Eight small wheels share the load in the two planetary stages of a hand-cranked toy. Each circles 12.7 mm from the main axis, between a 12-tooth sun and a fixed 36-tooth ring, both acetal, of 24 diametral pitch with a 25-degree pressure angle and 0.2 mm of backlash at each mesh. It turns on an acetal peg 4.0 mm across, with a 4.75 mm shoulder and a split tip that catches in a recess 5.0 mm wide and 1.4 mm deep. The space is one layer of 6.35 mm, and the recess's depth counts from the layer's face. The crank turns at up to 120 rpm; forcing it backward puts 19 N on each mesh and 37 N on the peg. There is no lubricant. 480,000 are needed a year.

The orbit and the sun leave a pitch circle of 12.7 mm, which means 12 teeth. At 25 degrees undercut starts below 2/sin²25° = 11.2 teeth, so the feet stay whole.

Sun, ring and peg are acetal, and acetal on acetal squeaks and wears when dry. I take PA6, which is tough as well. At 5.9 mm wide, a tooth under 19 N sees 19/(5.9 × 1.06 × 0.28) = 11 MPa. If one planet had to carry a whole stage's 75 N it would be 43 MPa, close to the yield of moist PA6, so how evenly they share is to be tested.

The width leaves 0.2 mm free at each side of the layer. The bore is 4.2 mm, 0.1 mm clear all round the peg, with a 5.0 mm recess at both faces, 1.2 mm deep in the wheel itself. A groove 0.5 mm deep separates hub and teeth on each face. An eroded insert forms the teeth, and the wheel is injection moulded.

The model, in build123d:

```python
"""Planet."""

import math
from build123d import *

PITCH = 12.7
LAYER = PITCH / 2
HOLE = 4.2
RECESS, RECESS_DEPTH = 5.0, 1.4  # takes a pin's flange or bead; its floor is a cone of 45 degrees that leads the pin in
DRAFT = 1
BOSS = 7.2
MODULE, PRESSURE_ANGLE, BACKLASH = 25.4 / 24, 25, 0.2
PLANET_TEETH = 12
GEAR_WIDTH = 5.9


def polar(radius, angle, centre=(0, 0)):
    return (centre[0] + radius * math.cos(math.radians(angle)), centre[1] + radius * math.sin(math.radians(angle)))


def pin_hole(reach=LAYER, draft=DRAFT, play=0):
    """The system's hole through the layer about z = 0: a land, and to each side a cone and a recess that runs out. Play widens it all round; this wheel needs none, as its peg is thinner than the hole."""
    land = LAYER / 2 - RECESS_DEPTH
    floor = land + (RECESS - HOLE) / 2
    upper = [(HOLE / 2 + play, land), (RECESS / 2 + play, floor), (RECESS / 2 + play + (reach - floor) * math.tan(math.radians(draft)), reach), (0, reach)]
    with BuildPart() as hole:
        with BuildSketch(Plane.XZ):
            Polygon(*[(r, -z) for r, z in reversed(upper)], *upper, align=None)
        revolve(axis=Axis.Z)
    return hole.part


def toothed(teeth, above=1.0, below=1.25, thinner=BACKLASH / 2):
    """An involute wheel with a tooth on +x, reaching so many modules above and below its pitch circle."""
    pitch = MODULE * teeth / 2
    base, tip, root = pitch * math.cos(math.radians(PRESSURE_ANGLE)), pitch + above * MODULE, pitch - below * MODULE
    involute = lambda r: math.degrees(math.tan(math.acos(base / r)) - math.acos(base / r))
    half = lambda r: 90 / teeth - math.degrees(thinner / 2 / pitch) + involute(pitch) - involute(max(r, base))
    foot = max(root, base)
    radii = [foot + (tip - foot) * k / 4 for k in range(5)]
    with BuildSketch() as wheel:
        with BuildLine() as tooth:
            for side in (-1, 1):
                Spline([polar(r, side * half(r)) for r in radii])
                if root < foot:
                    Line(polar(root, side * half(foot)), polar(foot, side * half(foot)))
            ThreePointArc(polar(tip, -half(tip)), (tip, 0), polar(tip, half(tip)))
            ThreePointArc(polar(root, half(foot)), polar(root, 180 / teeth), polar(root, 360 / teeth - half(foot)))
        make_face([edge.rotate(Axis.Z, k * 360 / teeth) for k in range(teeth) for edge in tooth.edges()])
    return wheel.sketch


def pinion(teeth):
    with BuildPart() as gear:
        extrude(toothed(teeth), GEAR_WIDTH / 2, both=True)
        for side in (-1, 1):
            with BuildSketch(Plane.XY.offset(side * GEAR_WIDTH / 2)):
                Circle(BOSS / 2 + 0.8)
                Circle(BOSS / 2, mode=Mode.SUBTRACT)
            extrude(amount=-side * 0.5, mode=Mode.SUBTRACT)
    return gear.part


with BuildPart() as gear:
    add(pinion(PLANET_TEETH))
    add(pin_hole(), mode=Mode.SUBTRACT)

result = gear.part
```
